Inside a foam-bodied show animal, the wiring lies on top of a 50 mm square steel spine. Over the years the soft back could sag onto it. Design a light support that stands across the spine, square to its axis, and keeps the foam off.

Measured from the spine's axis in that plane, the wiring needs a clear space 50 mm to each side, from 25 to 60 mm up. Two cables run outside that space, and the support must go round them too: one of 8 mm, its middle 58 mm to the right and 40 mm up, and one of 11 mm, its middle 64 mm to the left and 17 mm up. The foam's inner face lies about 105 mm out at the axis and about 100 mm up. The support may use only the spine's two sides, because the top is taken. It carries its share of the back's covering, about 20 N from above. It stays dry but can see condensation. We build 20 animals a year, with one of these in each.

A hoop of bent rod gives the foam a smooth line to rest on and leaves the wiring open to reach. Its two ends run in level and butt against the spine's sides, 25 mm from the axis, where they are welded.

The rod leaves the spine, curves up and leans inward to a flat top. Its centre line is 86 mm above the axis, so the outside reaches 89 mm and the foam has about 11 mm to settle before it touches. At its widest the hoop measures about 155 mm over the rod. At 60 mm height the legs' inner sides are still about 57 mm out, clear of the wiring on top. The 8 mm cable passes inside the right leg with just under 4 mm to spare. The 11 mm cable touches the inside of the left lower bend; tie it to the rod there, so that it can't chafe.

6 mm mild steel is enough: each side carries 10 N on an arm of about 50 mm, 0.5 N m, or some 24 MPa. All four bends share one radius, 24 mm, so the bender needs one former. It is primed after welding.

CAD program (build123d, mm):

```python
"""Rear rib. It is drawn in the XY plane, with the spine's axis at the origin and +Y as up."""

import math
from build123d import *

BOX_TUBE = 50
HOOP_D, HOOP_BEND_R = 6, 24
RIBS = {"Rear rib": (80, 88, 86), "Middle rib": (175, 124, 100), "Front rib": (265, 168, 112)}  # (place along the animal, half width at the corners before bending, height), to the rod's centre line


def bent_path(corners, radius):
    """Straights between the corners, joined by arcs."""
    corners = [Vector(c) for c in corners]
    edges, last = [], corners[0]
    for before, here, after in zip(corners, corners[1:], corners[2:]):
        come, go = (here - before).normalized(), (after - here).normalized()
        back = radius * math.tan(math.radians(come.get_angle(go) / 2))
        edges += [Edge.make_line(last, here - come * back), Edge.make_tangent_arc(here - come * back, come, here + go * back)]
        last = here + go * back
    return Wire([*edges, Edge.make_line(last, corners[-1])])


def rib_path(name):
    _, half_width, height = RIBS[name]
    half = [(BOX_TUBE / 2, 0), (half_width, 0), (0.55 * half_width, height)]
    return [*half, *((-x, y) for x, y in reversed(half))]


name = "Rear rib"
corners = rib_path(name)
radius = HOOP_BEND_R
d = HOOP_D
wall = 0

path = bent_path(corners, radius)
with BuildPart() as piece:
    with BuildSketch(Plane(Vector(corners[0]), z_dir=Vector(corners[1]) - Vector(corners[0]))):
        Circle(d / 2)
        if wall:
            Circle(d / 2 - wall, mode=Mode.SUBTRACT)
    sweep(path=path)

result = piece.part
```
